In a hollow robot wrist, two identical bevel gears pass motion round a corner at 1:1. Their axes cross at a point, the datum; seen from there towards each gear, they open at 110°. Each gear bolts to a face 46 mm from the datum, with twelve M4 threads on an 84 mm circle and a 76 mm round register that stands up to 2 mm proud.

In one of the two places the register is a bearing's outer ring, and a second bearing, 110 mm in the bore, has its inner ring at those 46 mm, while the threaded face lies 0.2 mm behind it and 2.2 mm behind the end of the register; the gear must hold both rings. Another gear, 67.5 mm across, spins inside this one, and the wrist's bore around it is 118 mm. Peak torque is 125 N m, in grease, and play must be small. We need 800 a year.

With equal gears at 110°, each pitch cone is 55°. I take 45 teeth of module 2.5: the pitch circle is 112.5 mm and the outside 115 mm, which fits the 118 mm bore. The bore of 69 mm lets the inner gear turn with 0.75 mm all round.

The teeth are 11 mm long. At their middle the force is 125 / 0.0516 = 2,420 N, which puts about 215 MPa on the root, so the steel is case-hardened 16MnCr5. Blank and holes are turned and drilled, and the tooth gaps are milled, with 0.1 mm left on each flank. Hardening warps such a ring by more than the 0.03 mm of play between the two gears, so the flanks are finish-milled hard, centred on the ground recess.

The back has a 76 mm recess, 2 mm deep, ground after hardening. It centres the gear on the register and presses on the bearing's outer ring; the flat rim outside reaches past 110 mm and holds the other bearing's inner ring. Twelve screws sit on a 6.5 mm web, with their heads in the hollow inside the teeth.

CAD program (CadQuery, mm):

```python
"""Outer bevel gear."""

import cadquery as cq
from math import atan2, cos, pi, radians, sin, sqrt, tan

WRIST_BEND = 70
CLEARANCE = {3: 3.4, 4: 4.5, 5: 5.5, 6: 6.6, 8: 9, 10: 11, 12: 13.5, 16: 17.5, 20: 22}
BEVEL_MODULE = 2.5
BACKLASH = {BEVEL_MODULE: 0.015}  # comes off each tooth
IDLER_BEARING = (60, 76, 8)
TEETH, OUTSIDE, FRONT, FLOOR, BACK, BORE = 45, 115, 96, 39.5, 46, 69
INNER_BEVEL_BACK = 44
BEVEL_CIRCLE = 84
BEVEL_BOLTS = 12


def tooth_half_angle(teeth, module, radius):
    """Half a tooth's thickness at that radius, in radians: a 20 degree involute, less backlash."""
    pressure = radians(20)
    base = teeth * module / 2 * cos(pressure)
    roll = sqrt(max(radius / base, 1) ** 2 - 1)
    return (pi / 2 - BACKLASH[module] / module) / teeth + tan(pressure) - pressure - roll + atan2(roll, 1)


PITCH_CONE = 90 - WRIST_BEND / 2


def bevel_gap_section(plane):
    """A gap on the back cone, after Tredgold: x across, y up from the pitch circle; the root is a full radius."""
    virtual = TEETH / cos(radians(PITCH_CONE))
    pitch_r = virtual * BEVEL_MODULE / 2
    flank = []
    for height in (-0.95, 0, 1.15):
        r = pitch_r + height * BEVEL_MODULE
        angle = pi / virtual - tooth_half_angle(virtual, BEVEL_MODULE, r)
        flank.append((r * sin(angle), r * cos(angle) - pitch_r))
    other = [(-x, y) for x, y in flank]
    return (
        cq.Workplane(plane)
        .moveTo(*flank[0])
        .threePointArc(flank[1], flank[2])
        .lineTo(*other[2])
        .threePointArc(other[1], other[0])
        .threePointArc((0, -1.25 * BEVEL_MODULE), flank[0])
        .wire()
        .val()
    )


def bevel_back_cone():
    """The plane of that section, for a gap on the x axis; the cones' apex is the origin."""
    x, z = sin(radians(PITCH_CONE)), cos(radians(PITCH_CONE))
    origin = cq.Vector(x, 0, z) * (TEETH * BEVEL_MODULE / 2 / x)
    return cq.Plane(origin=origin, xDir=(0, -1, 0), normal=(x, 0, z))


plane = bevel_back_cone()
tip = plane.toWorldCoords((0, BEVEL_MODULE, 0))
slope = tip.z / tip.x / 2
seat = IDLER_BEARING[1]

# The section of the round body, through (diameter, z)
section = [
    (FRONT, FRONT * slope),
    (OUTSIDE, OUTSIDE * slope),
    (OUTSIDE, BACK - 2),
    (OUTSIDE - 0.6, BACK),
    (seat, BACK),
    (seat, INNER_BEVEL_BACK),
    (BORE, INNER_BEVEL_BACK),
    (BORE, FLOOR),
    (FRONT, FLOOR),
]
gear = (
    cq.Workplane("XZ")
    .polyline([(d / 2, z) for d, z in section])
    .close()
    .revolve(360, (0, 0, 0), (0, 1, 0))
)

# Tooth gaps, tapering towards the apex
outline = bevel_gap_section(plane)
gap = cq.Solid.makeLoft([outline.scale(k) for k in (0.98 * FRONT / 2 / tip.x, 1.12)], True)
gaps = (
    cq.Workplane("XY")
    .polarArray(0, 180 + 90 / TEETH, 360, TEETH)
    .eachpoint(lambda loc: gap.moved(loc))
)
gear = gear.cut(gaps)

# Bolt circle; it straddles the x axis
bolts = (
    cq.Workplane("XY", origin=(0, 0, FLOOR))
    .polarArray(BEVEL_CIRCLE / 2, 180 / BEVEL_BOLTS, 360, BEVEL_BOLTS)
    .circle(CLEARANCE[4] / 2)
    .extrude(BACK - FLOOR)
)

result = gear.cut(bolts)
```
